Design the wiper that keeps sawdust out of a linear bearing and grease in. It runs on a chamfered 25 h6 rod, in both directions, at -20 to +80 °C. Drag may be 4 N at most.

Heights run outward from the flat steel ring on which the wiper rests. The sleeve round it has an undercut of 36.2 mm diameter from 0.14 to 1.04 mm, then a 35.6 mm mouth up to the sleeve's end at 1.79 mm. The wiper must snap in there by hand and hold itself; it retains nothing else. Only inside 30 mm diameter may it stand beyond the sleeve's end, by 0.3 mm at most.

A primed steel stiffener, 34.4 mm outside, 28 mm bore and 0.38 mm thick, is to be built into its back, flush with height 0. Quantity: 200,000 a year.

Grease and a rubbing lip suit nitrile rubber. I press and cure it directly on the primed stiffener, which also keeps it from shrinking.

The body is 35.4 mm across, 0.1 mm a side inside the mouth, and 1.2 mm thick with the steel. A bead of 36.7 mm snaps into the undercut, where it is squeezed 0.25 mm a side and seals at rest. Its inward side slopes to ease it through the mouth. Its outward side is square and catches the ledge after 0.24 mm of travel.

The lip rises 0.5 mm above the face. Its bore is 24.6 mm, a 0.2 mm squeeze on the rod's radius: enough to wipe, with drag still to be tested. Towards the root the bore opens to 25.3 mm, so the root stays clear of the rod. The wiping edge lies 0.2 mm below the lip's end, away from the mould's flash.

The part in CadQuery (millimetres):

```python
"""Seal."""

import cadquery as cq

RING_D = 34.4
RING_THICKNESS = 0.38
SEAL_D, SEAL_EDGE_R = 35.4, 0.3
SEAL_THICKNESS = 1.2  # with its ring
BEAD_D, BEAD_LEAD, BEAD_HEIGHT = 36.7, 0.65, 0.8  # squeezed in the undercut, with room to bulge
LIP_BORE, LIP_D, LIP_HEIGHT = 24.6, 26.1, 0.5  # the lip is 0.4 smaller than the rod
LIP_ROOT_BORE, LIP_ROOT_D = 25.3, 26.6
LIP_LEAD = 0.1  # keeps the mould's flash off the wiping edge

edge, bead, top = SEAL_D / 2, BEAD_D / 2, SEAL_THICKNESS + LIP_HEIGHT
seal = (
    cq.Workplane("XZ")
    .moveTo(RING_D / 2, 0)
    .lineTo(edge, 0)
    .lineTo(bead, BEAD_LEAD)
    .lineTo(bead, BEAD_HEIGHT)
    .lineTo(edge, BEAD_HEIGHT)
    .lineTo(edge, SEAL_THICKNESS - SEAL_EDGE_R)
    .tangentArcPoint((edge - SEAL_EDGE_R, SEAL_THICKNESS), relative=False)
    .lineTo(LIP_ROOT_D / 2, SEAL_THICKNESS)
    .lineTo(LIP_D / 2, top)
    .lineTo(LIP_BORE / 2 + LIP_LEAD, top)
    .lineTo(LIP_BORE / 2, top - 2 * LIP_LEAD)
    .lineTo(LIP_ROOT_BORE / 2, RING_THICKNESS)
    .lineTo(RING_D / 2, RING_THICKNESS)
    .close()
    .revolve(360, (0, 0, 0), (0, 1, 0))
)

result = seal
```
